Thirteen pivots in a robot hand each turn in a pair of plain bearings, so 26,000 are needed a year. Each sits in a reamed 4.5 mm seat through an aluminium cheek 2.5 mm thick. A hardened 3 mm dowel, ground to h6, turns in it. The moving lug's flank stands 0.55 mm from the cheek's inner face, and the bearing must also guide it sideways. A pivot carries at most 430 N, shared by its two bearings, and turns at about 70° a second, in grease. Play here is multiplied at the fingertip.

Load and sideways guidance in so little room call for a flanged plain bush. I turn it from phosphor bronze, which runs well on a hardened pin. The barrel is 2.5 mm long, as the cheek is thick. The flange is 5.6 mm in diameter and 0.5 mm thick, so the lug keeps 0.05 mm a side.

The outside is 4.525 mm, a press fit of 0.025 mm in the seat. Pressing closes the bore by about 0.01 mm, so I bore it to 3.045 mm and end with 0.035 mm of play on the dowel. The wall is 0.74 mm. With 215 N on each bush and 2.7 mm of bearing length, the pressure is 215 / (3 x 2.7) = 27 MPa, moderate for greased bronze at this speed. A 0.3 mm lead-in on the nose starts it straight in its seat.

The model, in CadQuery:

```python
"""Bush."""

import cadquery as cq

PIVOT_D = 3
BUSH_SEAT, BUSH_PRESS, BUSH_PLAY = 4.5, 0.025, 0.045  # pressing closes the bore by 0.01 and leaves 0.035 of play
LEAD_IN = 0.3
EYE_LEAD_IN = 0.1
BUSH_D = BUSH_SEAT + BUSH_PRESS
BUSH_BORE = PIVOT_D + BUSH_PLAY
LUG_HALF, FORK_HALF, CORE_HALF, SIDE_PLAY = 3.95, 4.5, 7, 0.05
THUMB_LUG_HALF = 6.15
RAIL_IN = 7.85
EAR_HALF = 10


def turned(profile):
    """Revolves a profile (diameter, distance along the way) about an axis."""
    return (
        cq.Workplane("XZ")
        .polyline([(d / 2, h) for d, h in profile])
        .close()
        .revolve(360, (0, 0, 0), (0, 1, 0))
    )


BUSHES = {"Bush": (LUG_HALF, FORK_HALF, CORE_HALF, 5.6), "Long bush": (THUMB_LUG_HALF, RAIL_IN, EAR_HALF, 5.1)}  # half widths of the lug, inside and outside the fork; flange


def bush_profile(name):
    """The outside, from the nose to the thrust face; 0 is the shoulder that it is pressed home to."""
    lug, inside, outside, flange = BUSHES[name]
    nose, face = outside - inside, lug + SIDE_PLAY - inside
    return [(BUSH_D - 2 * LEAD_IN, nose), (BUSH_D, nose - LEAD_IN), (BUSH_D, 0), (flange, 0), (flange, face + 0.2), (flange - 2 * LEAD_IN, face)]


def bush_bore(name):
    """The inside, from the lead-in at the nose to the thrust face."""
    (_, nose), *_, (_, face) = bush_profile(name)
    return [(BUSH_BORE + 2 * EYE_LEAD_IN, nose), (BUSH_BORE, nose - LEAD_IN), (BUSH_BORE, face)]


name = "Bush"

result = turned([*bush_profile(name), *reversed(bush_bore(name))])
```
